Two small motors drive a robot's wrist, and each needs a pinion: 500 a year in all.

The motor's shaft is 14 mm across. Its end has an 8 mm reamed hole, 17 mm deep, and a 3 mm hole crosses it 5 mm from the end. Count from that end outward. The mating wheel has 48 straight teeth of module 0.8 and 20° pressure angle; it stands from 1.5 to 11.5 mm, and its axis is 26 mm from the motor's. The motor goes in with the pinion fitted, through a 26 mm hole.

Torque is 1.3 N m, with bursts of 3.9 N m in both directions, at up to 4800 rpm. It runs in grease and can't be reached without taking the motor out, so it must never work loose. The pair may have about 0.06 mm of backlash.

The distance of 26 mm gives 17 teeth, the fewest that a standard 20° hob cuts without undercutting the roots. The root circle is then only 11.6 mm, smaller than the 14 mm shaft, so the gear can't be bored to go over it. It gets a shank that goes into the shaft instead.

The shank is 7.98 mm across and 16 mm long. Retaining compound fills the 0.02 mm of play; burst torque shears it with 3900 / (π × 8 × 16 × 4) = 2.4 MPa. A 3 mm spring pin through the cross hole secures it should the bond fail.

A 1 mm collar, 11 mm across, rests on the shaft's end. The teeth are 11 mm wide and overlap the wheel by 0.5 mm at each side. They bend with about 240 MPa in bursts, which calls for case-hardened 16MnCr5. After hobbing and hardening, the shank is ground and the flanks are honed.

The model, in CadQuery:

```python
"""Wrist pinion."""

import math
import cadquery as cq

CLOSE = 0.02  # off a shank that centres a gear in a reamed hole
LEAD_IN = 0.5


def polar(r, angle):
    return r * math.cos(math.radians(angle)), r * math.sin(math.radians(angle))


SHANK, SHANK_PIN, SHANK_PIN_Z = (8, 16), (3, 14), 5  # a pinion too small for a bore is bonded into its motor's shaft with retaining compound, and pinned
module, teeth, width, length, hub_d = 0.8, 17, 11, 12, 11
BACKLASH = 0.04  # modules off the honed teeth of each spur gear


def half_tooth(module, teeth, r, backlash):
    """Half the angle that a 20 degree involute tooth spans at a radius."""
    pitch = module * teeth / 2
    base = pitch * math.cos(math.radians(20))
    at_pitch, at_r = (math.acos(min(base / radius, 1)) for radius in (pitch, r))
    return math.degrees((math.pi * module / 2 - backlash) / (2 * pitch) + math.tan(at_pitch) - at_pitch - math.tan(at_r) + at_r)


# Blank: its hub's end lies on z = 0, its teeth toward -z
tip_r = module * (teeth + 2) / 2
shank_r = (SHANK[0] - CLOSE) / 2
blank = (
    cq.Workplane("XZ")
    .polyline([
        (0, -length),
        (tip_r - LEAD_IN, -length),
        (tip_r, -length + LEAD_IN),
        (tip_r, width - length - LEAD_IN),
        (tip_r - LEAD_IN, width - length),
        (hub_d / 2, width - length),
        (hub_d / 2, 0),
        (shank_r, 0),
        (shank_r, SHANK[1] - LEAD_IN),
        (shank_r - LEAD_IN, SHANK[1]),
        (0, SHANK[1]),
    ])
    .close()
    .revolve(360, (0, 0, 0), (0, 1, 0))
)

# Cross hole for the pin
pin_hole = (
    cq.Workplane("YZ", origin=(0, 0, SHANK_PIN_Z))
    .circle(SHANK_PIN[0] / 2)
    .extrude(SHANK[0], both=True)
)

# Gaps between the teeth
pitch, step = module * teeth / 2, 360 / teeth
root, tip = pitch - 1.25 * module, pitch + 1.1 * module
foot = max(pitch * math.cos(math.radians(20)), root + 0.2 * module)
flank = [polar(r, step / 2 - half_tooth(module, teeth, r, BACKLASH * module)) for r in (root, foot, pitch, tip)]
other = [(x, -y) for x, y in flank]
gap = (
    cq.Workplane("XY", origin=(0, 0, -length))
    .moveTo(*flank[0])
    .lineTo(*flank[1])
    .threePointArc(flank[2], flank[3])
    .lineTo(tip + 1, 0)
    .lineTo(*other[3])
    .threePointArc(other[2], other[1])
    .lineTo(*other[0])
    .close()
    .extrude(width)
)

result = blank.cut(pin_hole)
for k in range(teeth):
    result = result.cut(gap.rotate((0, 0, 0), (0, 0, 1), (k + 0.5) * step))
```
